Design the frame that holds a sprung, bottom-hinged door in front of the dark chamber of a microplate reader; 1,200 are needed a year, from plain two-part tools. Measured in mm outward from the chamber wall (x), rearward from the beam axis (y) and up from the bench (z), the wall offers M3 threads at y ±50, z 122.5; the drawer passes at y -51.9 to +54.6 from z 88, with a plate on it up to z 112; the door is 122 wide, reaches 47.5 above its 2 mm pin at x 7.5, z 81.5, and shuts against a face at x 3; its spring's 0.6 mm leg points down at x 5.7, y -37.7. With the drawer out, a lever leans on the frame's chamber side with about 2 N at y -53 to -55.6, z 94 to 99, and the cover's opening leaves 129.6 in width, z up to 132.8 and x up to 13.8.

Light must stay out round a door that a drawer pushes open, so the frame is a shallow box with a rebate. It is moulded in black ABS with 1° of draft, face up, and needs no side core: the cross holes for the hinge pin and the spring's leg are drilled afterwards.

The back is 3 mm thick, which puts its face where the door shuts. Its mouth is 109 x 29 mm and leaves the drawer 1.1 and 1.4 mm at the sides, 1 mm below, and 4 mm above the tallest plate. The mouth lies off centre because the drawer does. That also leaves a solid edge from y -53 outward for the lever to rest on.

The rim is 2.5 mm thick at its root and encloses 123 mm there, so the door has about 0.6 mm at either side, and light that enters this gap meets the frame's back, not the mouth. Both screws are countersunk in the back above the mouth, where the shut door covers them.

The part in build123d (millimetres):

```python
"""Door frame, drawn face up from the brief's origin: x is the brief's y (rearward), y its z (up from the bench) and z its x (outward from the wall).

HINGE_X and CHAMBER_X count from the left end of the housing, where the wall's outer face is at 429.
"""

import functools
import math
from build123d import *

DRAWER_Z = 88
FRAME = (128, 57)
FRAME_Z = 75
FRAME_DEPTH = 13
FRAME_BACK = 3
FRAME_RIM = 2.5
MOUTH_Y, MOUTH_Z, FRAME_SCREWS = (-53, 56), (87, 116), [(-50, 122.5), (50, 122.5)]
HINGE_X = 436.5
HINGE_Z = 81.5
PIN_D = 2
DOOR_L = 47.5
SKID_Y = 47
COIL_R = 1.8
COIL_PITCH = 0.65
COIL_TURNS = 14
CHAMBER_X = (79, 429)
CLEAR = {3: 3.4, 4: 4.5}
CUT, LOW, HIGH = Mode.SUBTRACT, (Align.CENTER, Align.CENTER, Align.MIN), (Align.CENTER, Align.CENTER, Align.MAX)
X, Y, Z = Vector(1, 0, 0), Vector(0, 1, 0), Vector(0, 0, 1)


def tan(degrees):
    return math.tan(math.radians(degrees))


def mid(span):
    return (span[0] + span[1]) / 2


def length(span):
    return span[1] - span[0]


def seat(point, out=Z):
    """A place on a face, with its z pointing out of the face."""
    return Plane(origin=point, z_dir=out).location


def level(points, z, out=Z):
    return [seat((x, y, z), out) for x, y in points]


DOOR_H = HINGE_X - CHAMBER_X[1] - FRAME_BACK
DOOR_AJAR = round(math.degrees(math.asin((DRAWER_Z - HINGE_Z) / math.hypot(DOOR_L, DOOR_H)) - math.atan2(DOOR_H, DOOR_L)), 1)  # only its far edge meets the open drawer
COIL_SLANT = 90 - DOOR_AJAR
COIL_H = (COIL_TURNS + COIL_SLANT / 360) * COIL_PITCH
COIL_SEAT = (COIL_H - SKID_Y, FRAME_Z, HINGE_X - CHAMBER_X[1] - COIL_R)


def boss(d, z0, z1, points, draft=1, mode=Mode.ADD):
    """Drafted round bosses or core pins, d across at z0 and growing toward z1."""
    with Locations(*level(points, z0, Z if z1 > z0 else -Z)):
        Cone(d / 2, d / 2 + abs(z1 - z0) * tan(draft), abs(z1 - z0), align=LOW, mode=mode)


def drill(places, d, depth):
    with Locations(*places):
        Cylinder(d / 2, depth, align=HIGH, mode=CUT)


def prism(xs, ys, z, height, taper=0, r=0, plane=Plane.XY):
    """A rounded rectangle at z, extruded with draft."""
    with BuildPart() as part:
        with BuildSketch(plane.offset(z)), Locations((mid(xs), mid(ys))):
            RectangleRounded(length(xs), length(ys), r) if r else Rectangle(length(xs), length(ys))
        extrude(amount=height, taper=taper)
    return part.part


def around(centre, size, grow=0):
    """The spans of a rectangle."""
    return [(c - s / 2 - grow, c + s / 2 + grow) for c, s in zip(centre, size)]


def frame_hollow():
    with BuildPart() as part:
        add(prism(*around((0, FRAME_Z + FRAME[1] / 2), FRAME, -FRAME_RIM), FRAME_BACK, FRAME_DEPTH - FRAME_BACK, -1, 0.5))
        add(prism(MOUTH_Y, MOUTH_Z, 0, FRAME_BACK, -1, 1.5))
    return part.part


@functools.cache
def frame_moulding():
    with BuildPart() as part:
        add(prism(*around((0, FRAME_Z + FRAME[1] / 2), FRAME), 0, FRAME_DEPTH, 1, 2))
        add(frame_hollow(), mode=CUT)
        boss(CLEAR[3], 0, FRAME_BACK, FRAME_SCREWS, mode=CUT)
        boss(3, FRAME_BACK - 1.9, FRAME_BACK, FRAME_SCREWS, 45, CUT)
    return part.part


with BuildPart() as part:
    add(frame_moulding())
    drill([seat((s * FRAME[0] / 2, HINGE_Z, HINGE_X - CHAMBER_X[1]), X * s) for s in (-1, 1)], PIN_D + 0.05, FRAME_RIM)
    drill([seat(COIL_SEAT, -Y)], 0.8, FRAME_RIM + 1)

result = part.part
```
